Shell of a hose coupling half with a ball valve; 10,000 a year, water-glycol at 16 bar. Datum: mating face (x rearward), pipe axis (z up the stem).

- Twin's two hooks: 42 bore on 46 bore lugs, x 3.4 to 6; enter at -45° to -5° from +y and opposite, turn 90°, pull 420 N each.
- Lug ring: 46.8 bore, back at x 14.5; four M4 x 45 screws from the rear, radius 26.5, at 45°.
- Face seal: 30 to 36.5, 2.8 deep, bead 37.5.
- Ball 34 at x 28; seat 29, back at x 12; stem 10, washer 12.7 under z 19.
- Adapter 35.8 to x 44.7, then 36.8; 4 mm balls on 37 at x 48.5, 1.7 kN.
- Lock pin 4.4 at y 9.65, z 25.9, spring to x 41; 1.2 kN outward.
- Blocker 2.9 at y -0.5, z 27, spring 4.6 to x 16.5.
- Lever: hub radius 8.5, underside z 25.1; arm to -y shut (stop at x 23.5), +x open (y 5.9). Catch tooth 3.5, radius 17.7, down to z 23.1.

Pressure hardly loads this part: a 48 mm barrel round a 36 mm chamber sees 1.6 × 36 / 12 = 5 MPa. The interfaces shape it. I choose 304, investment cast, because bosses, pad, pin housing and post would waste most of a bar. They all run along the pipe, so the wax leaves its die.

The nose has a lip 45.6 across and 3.2 thick in front of a 41.4 neck; the hooks pass two windows with 1 mm lead-ins and turn behind it. Seat pocket, chamber and ball race are bored from the rear in one chucking, which keeps them in line. An undercut in the face groove holds the seal's bead.

The lock pin's bore has 3 mm of wall on the outside, where the 1.2 kN pushes, and 1.5 mm toward the lever. That housing's inner side also stops the open lever, and a post stops it shut. The catch's tooth rides in a track 0.4 deep and drops into a hole at each end. An M5 hole lets the swivel balls in.

CAD program (CadQuery, mm):

```python
"""Body."""

from math import cos, hypot, radians, sin, tan
import cadquery as cq

TWIST = 90
SWING = 90
NOSE_D, LIP_D, LIP_X, NECK_D, NECK_X = 46.8, 45.6, 3.2, 41.4, 6.7
FLANGE_X = 14.5
BARREL_X = 53
BOSS_X = 54.5
COLLAR_D, COLLAR_X, CONE_X, BARREL_D = 54, 19.5, 24, 48
BOSS_D, SCREW_R, SCREW_HOLE, SCREW_ANGLES = 8, 26.5, 4.3, (45, 135, 225, 315)
PAD_Z, PAD_R, PAD_X, PAD_Y = 24.5, 21.5, 51, 16.5
WEB_X, HOUSING_W, HOUSING_Z, HOUSING_X = 5.9, 9, 30.1, 42
POST_Y, POST_W, POST_Z = -11, 5, 28.5
GUIDE_X, GUIDE_Y, GUIDE_Z = 21, -4.5, 30.5  # block that guides the blocker's tail
MOUTH_D = 25
THROAT_D = 21
SEAL_ID = 30
SEAL_OD = 36.5
SEAL_DEPTH = 2.8
UNDERCUT_D = 37.7
UNDERCUT_X = 2
UNDERCUT_W = 1.1
BALL_X = 28
CHAMBER_D = 36
SEAT_X = 12
SEAT_D = 29
STEM_D = 10
ROOF_Z = 19
ROOF_D = 13
STEM_LEAD_D, STEM_LEAD_ANGLE = 10.6, 60  # lead-in for the O-ring
STEM_LEAD_L = (STEM_LEAD_D - STEM_D) / 2 * tan(radians(STEM_LEAD_ANGLE))
RACE_X = 48.5
RACE_D = 37
RACE_R = 2.08
RACE_ANGLE = 50
RACE_BALL = 4
PLUG_ANGLE, PLUG_L, PLUG_HEAD_D, RIB_X, RIB_R, RIB_Y, RIB_W = 117, 4, 7, 33, 25, 7, 14  # loading plug, seated in a rib
PLUG_R, PLUG_SEAT_D = (RACE_D + RACE_BALL) / 2 + 0.15 + PLUG_L, PLUG_HEAD_D + 0.5
LUG_FROM = 5
LUG_TO = TWIST / 2
WINDOW_W = 6.35
LEAD_IN = 1
ARM_FRONT = -4.5
TOP_Z = 33.4
CAM_ROOM = 19
PIVOT_Z = 27.5
TOOTH_Z = -4.4
CATCH_R, CATCH_HOLE, TRACK_W, TRACK_Z = 17.5, 4.5, 6.35, 24.1  # the tooth's track and its two holes
CATCH_DEPTH = PAD_Z - PIVOT_Z - TOOTH_Z  # the tooth rests on the floor of its hole
PIN_Y = 9.65
PIN_Z = 25.9
PIN_D = 4.5
PIN_BORE_X = 41
TIP_D = 3
STOP_BORE = 5
BLOCKER_Y = -0.5
BLOCKER_Z = 27
BLOCKER_BORE_X = 16.5
NOSE = [(0, LIP_D - 1.2), (0.6, LIP_D), (LIP_X, LIP_D), (LIP_X, NECK_D), (NECK_X, NECK_D),
        (NECK_X, NOSE_D - 0.65), (NECK_X + 0.3, NOSE_D - 0.05), (FLANGE_X, NOSE_D - 0.05)]
MOUTH = [(0, MOUTH_D + 0.8), (0.4, MOUTH_D), (8.5, MOUTH_D), (10.5, THROAT_D)]
CHAMBER = [(SEAT_X, THROAT_D), (SEAT_X, SEAT_D), (16, SEAT_D), (17, SEAT_D + 0.8), (17, CHAMBER_D - 3), (18.5, CHAMBER_D),
           (44.4, CHAMBER_D), (45.8, RACE_D), (BARREL_X - 0.8, RACE_D), (BARREL_X, RACE_D + 0.8)]


def polar(r, angle):
    return r * cos(radians(angle)), r * sin(radians(angle))


def across(x):
    return cq.Workplane("YZ", origin=(x, 0, 0))


def turned(outline, solid=True, plane="XY"):
    """The outline revolved about the plane's x axis; a solid one is closed along that axis."""
    points = [(x, d / 2) for x, d in outline]
    if solid:
        points += [(points[-1][0], 0), (points[0][0], 0)]
    return cq.Workplane(plane).polyline(points).close().revolve(360, (0, 0, 0), (1, 0, 0))


def ring(x0, x1, inner, outer):
    return turned([(x0, inner), (x1, inner), (x1, outer), (x0, outer)], False)


def race():
    """The body's groove: off the balls' centres, so that they bear on its flank."""
    out, back = polar(RACE_R - RACE_BALL / 2, RACE_ANGLE)
    return (
        cq.Workplane("XY")
        .moveTo(RACE_X - back, RACE_D / 2 - out)
        .circle(RACE_R)
        .revolve(360, (0, 0, 0), (1, 0, 0))
    )


def arc_slot(plane, r, start, end, width):
    """A round-ended slot along an arc about the workplane's origin."""
    middle = (start + end) / 2
    inner, outer = r - width / 2, r + width / 2
    (x0, y0), (dx0, dy0) = polar(r, start), polar(width / 2, start - 90)
    (x1, y1), (dx1, dy1) = polar(r, end), polar(width / 2, end + 90)
    return (
        plane.moveTo(*polar(outer, start))
        .threePointArc(polar(outer, middle), polar(outer, end))
        .threePointArc((x1 + dx1, y1 + dy1), polar(inner, end))
        .threePointArc(polar(inner, middle), polar(inner, start))
        .threePointArc((x0 + dx0, y0 + dy0), polar(outer, start))
        .close()
    )


def window(x, angle, width):
    """The outline of a window in the lip."""
    return arc_slot(across(x), (NECK_D + WINDOW_W) / 2, angle - LUG_TO, angle - LUG_FROM, width)


def is_barrel_corner(edge):
    c = edge.Center()
    return abs(hypot(c.y, c.z) - BARREL_D / 2) < 0.01 and abs(c.z) > 1


def is_foot(edge):
    c = edge.Center()
    return abs(c.z - PAD_Z) < 0.01 and (
        POST_Y - POST_W - 1 < c.y < GUIDE_Y + 1 or PIN_Y < c.y < PAD_Y - 1
    )


def body_outside():
    """All that lies behind the nose."""
    collar = turned([(FLANGE_X, COLLAR_D), (COLLAR_X, COLLAR_D), (CONE_X, BARREL_D - 1)])
    barrel = (
        across(FLANGE_X)
        .circle(BARREL_D / 2)
        .extrude(BARREL_X - FLANGE_X)
        .polarArray(SCREW_R - BOSS_D / 2, SCREW_ANGLES[0], 360, 4)
        .slot2D(2 * BOSS_D, BOSS_D)
        .extrude(BARREL_X - FLANGE_X)
        .edges("|X")
        .filter(is_barrel_corner)
        .fillet(1.5)
    )
    bosses = (
        across(BARREL_X)
        .polarArray(SCREW_R, SCREW_ANGLES[0], 360, 4)
        .circle(BOSS_D / 2 - 0.2)
        .extrude(BOSS_X - BARREL_X)
    )
    rib = (
        cq.Workplane("XY", origin=(RIB_X, RIB_Y - RIB_W, RIB_R - PLUG_L))
        .box(BARREL_X - RIB_X, RIB_W, PLUG_L, centered=False)
        .rotate((0, 0, 0), (1, 0, 0), PLUG_ANGLE - 90)
    )
    above = cq.Workplane("XY", origin=(0, 0, PAD_Z)).box(
        2 * BOSS_X, 2 * COLLAR_D, 10, centered=(True, True, False)
    )
    # pad, with the quadrant that the catch rides on
    mid_x, mid_y = polar(PAD_R, -45)
    pad = (
        cq.Workplane("XY", origin=(0, 0, PAD_Z))
        .moveTo(BALL_X, -PAD_R)
        .lineTo(FLANGE_X, -PAD_R)
        .lineTo(FLANGE_X, PAD_Y)
        .lineTo(PAD_X, PAD_Y)
        .lineTo(PAD_X, 0)
        .lineTo(BALL_X + PAD_R, 0)
        .threePointArc((BALL_X + mid_x, mid_y), (BALL_X, -PAD_R))
        .close()
        .extrude(-6)
    )
    # for the lock pin; its inner side stops the open lever
    housing = (
        cq.Workplane("XY", origin=(FLANGE_X, WEB_X, PAD_Z - 1))
        .box(HOUSING_X - FLANGE_X, HOUSING_W, HOUSING_Z - PAD_Z + 1, centered=False)
        .edges("|X and >Z and >Y")
        .fillet(3)
    )
    guide = (
        cq.Workplane("XY", origin=(FLANGE_X, GUIDE_Y, PAD_Z - 1))
        .box(GUIDE_X - FLANGE_X, WEB_X + 1 - GUIDE_Y, GUIDE_Z - PAD_Z + 1, centered=False)
        .edges("|X and >Z and <Y")
        .fillet(3)
    )
    # post that stops the shut lever
    post = cq.Workplane("XY", origin=(FLANGE_X, POST_Y - POST_W, PAD_Z - 1)).box(
        BALL_X + ARM_FRONT - FLANGE_X, POST_W, POST_Z - PAD_Z + 1, centered=False
    )
    return (
        collar.union(barrel)
        .union(bosses)
        .union(rib)
        .cut(above)
        .union(pad)
        .union(housing)
        .union(guide)
        .union(post)
        .edges("|X")
        .filter(is_foot)
        .fillet(0.8)
    )


body = body_outside().union(turned(NOSE))
groove = ring(0, SEAL_DEPTH, SEAL_ID, SEAL_OD).union(
    ring(UNDERCUT_X - UNDERCUT_W, UNDERCUT_X, SEAL_ID, UNDERCUT_D)
)
body = body.cut(turned(MOUTH + CHAMBER)).cut(race()).cut(groove)

# windows that let the mating hooks in
for angle in (0, 180):
    lead_in = (
        window(-LEAD_IN, angle, WINDOW_W + 2 * LEAD_IN)
        .extrude(2 * LEAD_IN)
        .faces(">X")
        .edges()
        .chamfer(LEAD_IN)
    )
    body = body.cut(window(0, angle, WINDOW_W).extrude(LIP_X)).cut(lead_in)

screw_holes = (
    across(FLANGE_X)
    .polarArray(SCREW_R, SCREW_ANGLES[0], 360, 4)
    .circle(SCREW_HOLE / 2)
    .extrude(BOSS_X - FLANGE_X)
)
pin_bore = across(FLANGE_X).moveTo(PIN_Y, PIN_Z).circle(PIN_D / 2).extrude(PIN_BORE_X - FLANGE_X)
blocker_bore = (
    across(FLANGE_X)
    .moveTo(BLOCKER_Y, BLOCKER_Z)
    .circle(TIP_D / 2)
    .extrude(GUIDE_X - FLANGE_X)
    .moveTo(BLOCKER_Y, BLOCKER_Z)
    .circle(STOP_BORE / 2)
    .extrude(BLOCKER_BORE_X - FLANGE_X)
)
body = body.cut(screw_holes).cut(pin_bore).cut(blocker_bore)

stem_hole = [(ROOF_Z - 3, ROOF_D), (ROOF_Z, ROOF_D), (ROOF_Z, STEM_LEAD_D), (ROOF_Z + STEM_LEAD_L, STEM_D),
             (PAD_Z, STEM_D), (PAD_Z, CAM_ROOM), (TOP_Z, CAM_ROOM)]
body = body.cut(turned(stem_hole, plane="ZX").translate((BALL_X, 0, 0)))

track = arc_slot(
    cq.Workplane("XY", origin=(BALL_X, 0, TRACK_Z)), CATCH_R, -90, SWING - 90, TRACK_W
).extrude(PAD_Z - TRACK_Z)
catch_holes = (
    cq.Workplane("XY", origin=(BALL_X, 0, PAD_Z))
    .pushPoints([(0, -CATCH_R), (CATCH_R, 0)])
    .circle(CATCH_HOLE / 2)
    .extrude(-CATCH_DEPTH)
)
body = body.cut(track).cut(catch_holes)

# M5 loading hole, with a seat for the plug's head
plug_seat = cq.Workplane("XY", origin=(RACE_X, 0, PLUG_R)).circle(PLUG_SEAT_D / 2).extrude(5)
plug_hole = (
    cq.Workplane("XY", origin=(RACE_X, 0, RACE_D / 2))
    .circle(2.5)
    .extrude(PLUG_R + 5 - RACE_D / 2)
    .union(plug_seat)
    .rotate((0, 0, 0), (1, 0, 0), PLUG_ANGLE - 90)
)
body = body.cut(plug_hole)

result = body
```
